- Backs a rubber track where its front run climbs from the first roller to the raised idler, and a kerb pushes it in.
- Datum: the belt's inner face, at the foot of a line square to it from a fixed round spacer. The spacer is 16 mm thick, 26 mm above the face, and runs between two plates 72 mm apart.
- The belt slides past along its length. Steel plates 38 mm wide and 19 mm long, one every 25.4 mm, lie flush in its inner face. A chain 14.2 mm wide stands 13.6 mm up from its middle.
- Roller: 104 mm across, axis 65 mm to one side and 55 mm up. Idler: 140 mm across, axis 78 mm to the other side and 70 mm up. On a level slide, 37° off the belt's slope, it can come 5 mm nearer, or go 32 mm further off as the chain wears.
- Load: up to 1,050 N, square to the belt. Wet sand, no oil. 240 a year.

The belt rubs here without oil, so the shoe is HDPE, which slides on steel and doesn't mind water. As drawn, with a new chain, it stands 0.1 mm off the belt. The links turn at the roller in steps, though, so once a link the running belt comes up to 1.4 mm nearer under the spacer, and 2 mm at the shoe's end towards the roller, and rubs the shoe lightly; the real load comes only when a kerb pushes. As the chain wears and the idler goes forward, the gap grows, to about 6 mm under the spacer at the end of the travel, and a kerb pushes the belt in that far before the shoe backs it. If one steel plate takes all 1,050 N, it presses with about 2.5 MPa, which HDPE bears easily.

The sliding face is 68 mm long. A square block of that length would run into both wheels, so its ends are mitred by 35° and clear them by about 5 mm. That shape comes off a saw from plain bar.

A milled groove, 15.5 mm wide and 15 mm deep, lets the chain through with 1.5 mm to spare above it.

The push goes straight into the spacer, through a 16.5 mm bore across the whole 72 mm. Tapping screws in two pilot holes, 36 mm apart, stop the shoe from turning. Both ends have the holes, so the shoe goes in either way round, on the left and the right track alike.

The model, in CadQuery:

```python
"""Ramp shoe. Takes a kerb's push on the belt between idler and first roller; the belt slides on its face at y = 0.

That face lies 0.1 above the belt's inner face. Wheels, pins and spacer are placed in the vehicle's own side view: y to the rear, z up from the floor.
"""

import math
import cadquery as cq

LINKS, PITCH = 72, 25.4
CHAIN_RISE = 7.6
SEGMENT_H = 28
CHAIN_START = 11.2  # y of one pin on the ground run
PLATE_GAP = 72
ROLLER_D = 104
IDLER_D = 140
AXLE_Z = SEGMENT_H + ROLLER_D / 2
ROLLERS = [(-300 + 133 * k, AXLE_Z) for k in range(5)]
IDLER = (-405.8, 178)
SPROCKET = (170, 245)
GROOVE_W, GROOVE_DEEP = 15.5, 15  # leads the chain within 0.7 of the middle
RAMP_SPACER = (-369, 96)
SPACER_D = 16
SHOE_L, SHOE_H, SHOE_MITRE, SHOE_SCREWS, SHOE_SCREW_DEEP = 68, 38, 35, 36, 8
SLIDE_GAP = 0.1  # between the belt and its guides
SPROCKET_TEETH = 22
TAPPING_PILOT = 3.3


def polar(length, degrees, start=(0, 0)):
    return (start[0] + length * math.cos(math.radians(degrees)), start[1] + length * math.sin(math.radians(degrees)))


def swung(point, degrees, origin=(0, 0)):
    """A point of a frame that is turned by degrees and lies at origin."""
    return polar(point[1], degrees + 90, polar(point[0], degrees, origin))


def crossing(a, a_degrees, b, b_degrees):
    """Where two lines meet."""
    along = swung((b[0] - a[0], b[1] - a[1]), -b_degrees)[1] / math.sin(math.radians(a_degrees - b_degrees))
    return polar(along, a_degrees, a)


def phase(z):
    return math.atan2(z.imag, z.real)


def chain_pins():
    """The chain's pins as y + z i, each link laid taut round the wheels."""
    apothem = PITCH / 2 / math.tan(math.pi / SPROCKET_TEETH)
    first, last = [(complex(*at), ROLLER_D / 2 - CHAIN_RISE) for at in (ROLLERS[0], ROLLERS[-1])]
    idler, sprocket = (complex(*IDLER), IDLER_D / 2 - CHAIN_RISE), (complex(*SPROCKET), apothem)

    def laid(wheels, hand):
        pins = [complex(CHAIN_START, SEGMENT_H + CHAIN_RISE)]
        heading = lambda wheel: phase(wheel[0] - pins[-1]) - hand * math.asin(wheel[1] / abs(wheel[0] - pins[-1]))
        for wheel, following in zip(wheels, wheels[1:]):
            while hand * math.sin(heading(following) - heading(wheel)) > 0:
                pins.append(pins[-1] + complex(*polar(PITCH, math.degrees(heading(wheel)))))
        return pins

    rear, front = laid([last, sprocket, idler], 1), laid([first, idler, sprocket], -1)
    run = LINKS + 2 - len(rear) - len(front)
    return rear + [rear[-1] + (front[-1] - rear[-1]) * k / run for k in range(1, run)] + front[:0:-1]


PINS = chain_pins()
RAMP = min(zip(PINS, PINS[1:]), key=lambda link: abs(sum(link) / 2 - complex(*RAMP_SPACER)))  # the link under the ramp's spacer
RAMP_SLOPE = math.degrees(phase(RAMP[1] - RAMP[0]))
SHOE_AT = swung((0, SLIDE_GAP - CHAIN_RISE), RAMP_SLOPE, crossing((RAMP[0].real, RAMP[0].imag), RAMP_SLOPE, RAMP_SPACER, RAMP_SLOPE + 90))
SHOE_BORE = (0, math.dist(SHOE_AT, RAMP_SPACER))
SHOE_HOLES = [(x, SHOE_SCREW_DEEP) for x in (-SHOE_SCREWS / 2, SHOE_SCREWS / 2)]

top = SHOE_L / 2 - SHOE_H * math.tan(math.radians(SHOE_MITRE))
pilots = (
    cq.Workplane("XY")
    .workplane(offset=PLATE_GAP / 2)
    .pushPoints(SHOE_HOLES)
    .circle(TAPPING_PILOT / 2)
    .extrude(-16)
)
shoe = (
    cq.Workplane("XY")
    .polyline([(-SHOE_L / 2, 0), (SHOE_L / 2, 0), (top, SHOE_H), (-top, SHOE_H)])
    .close()
    .moveTo(*SHOE_BORE)
    .circle(SPACER_D / 2 + 0.25)
    .extrude(PLATE_GAP / 2, both=True)
    .cut(cq.Workplane("XY").box(SHOE_L, 2 * GROOVE_DEEP, GROOVE_W))
    .cut(pilots)
    .cut(pilots.mirror("XY"))
)

result = shoe
```
